On the end of a hand crank, a plastic knob has to spin freely without coming off, and this pin carries it. The knob is 24 mm long. Its bore is 6.6 mm at the crank end and 7.0 mm at the outer end, and it needs 0.9 mm of room along the pin: 0.7 mm at the crank end, where the moulding gate leaves its vestige, and 0.2 mm of end play. The crank is steel strip, 2.28 mm thick, with a 4.1 mm hole that is countersunk to 6.1 mm on the side away from the knob. Another shaft's end passes close by on that side, so nothing may stand out there. The user pushes with up to 8.8 N, at worst at the knob's outer end. The pin stays in the crank for good. Twelve thousand a year, used indoors.

The shank is 6.35 mm in diameter, for 0.25 mm clearance in the knob's narrow end. It is 24.9 mm long, which leaves 0.7 mm for the vestige and 0.2 mm of end play. A domed head of 8.7 mm overlaps the 7.0 mm outer bore by 0.85 mm all round and is smooth to the palm.

At the other end the shank steps down to a 4 mm tail. The shoulder bears on the crank, and the tail is spread into the countersink until it is flush, so the far side stays flat.

The tail's root is the weakest section. With 8.8 N at the knob's outer end, up to 24.9 mm away, it sees 219 N mm, or 35 MPa, which soft steel carries easily.

C10C wire is headed at one end and extruded to the smaller tail at the other. It stays soft enough to stake. Nickel plating gives the knob a clean bearing surface.

The model, in CadQuery:

```python
"""Knob pin."""

import cadquery as cq

BIG_TAIL_D = 4
ROD_D = 6.35
PLAY = 0.2
CRANK_T = 2.28
KNOB_L = 24
KNOB_GAP = 0.7  # between the crank and the knob's foot, where the gate leaves its vestige
KNOB_PIN_L = KNOB_GAP + KNOB_L + PLAY
KNOB_HEAD_D, KNOB_HEAD_H = 8.7, 2
KNOB_SINK_D = 6.1  # the pin is staked flush in a countersink, and passes the roller shaft's end by 3.3

dome_rise = KNOB_HEAD_H * 4 / 5
dome_r = ((KNOB_HEAD_D / 2) ** 2 + dome_rise**2) / (2 * dome_rise)

pin = (
    cq.Workplane("XZ")
    .moveTo(0, -CRANK_T)
    .lineTo(KNOB_SINK_D / 2, -CRANK_T)
    .lineTo(BIG_TAIL_D / 2, -CRANK_T + (KNOB_SINK_D - BIG_TAIL_D) / 2)
    .lineTo(BIG_TAIL_D / 2, 0)
    .lineTo(ROD_D / 2, 0)
    .lineTo(ROD_D / 2, KNOB_PIN_L)
    .lineTo(KNOB_HEAD_D / 2, KNOB_PIN_L)
    .lineTo(KNOB_HEAD_D / 2, KNOB_PIN_L + KNOB_HEAD_H / 5)
    .radiusArc((0, KNOB_PIN_L + KNOB_HEAD_H), -dome_r)
    .close()
    .revolve(360, (0, 0, 0), (0, 1, 0))
)

result = pin
```
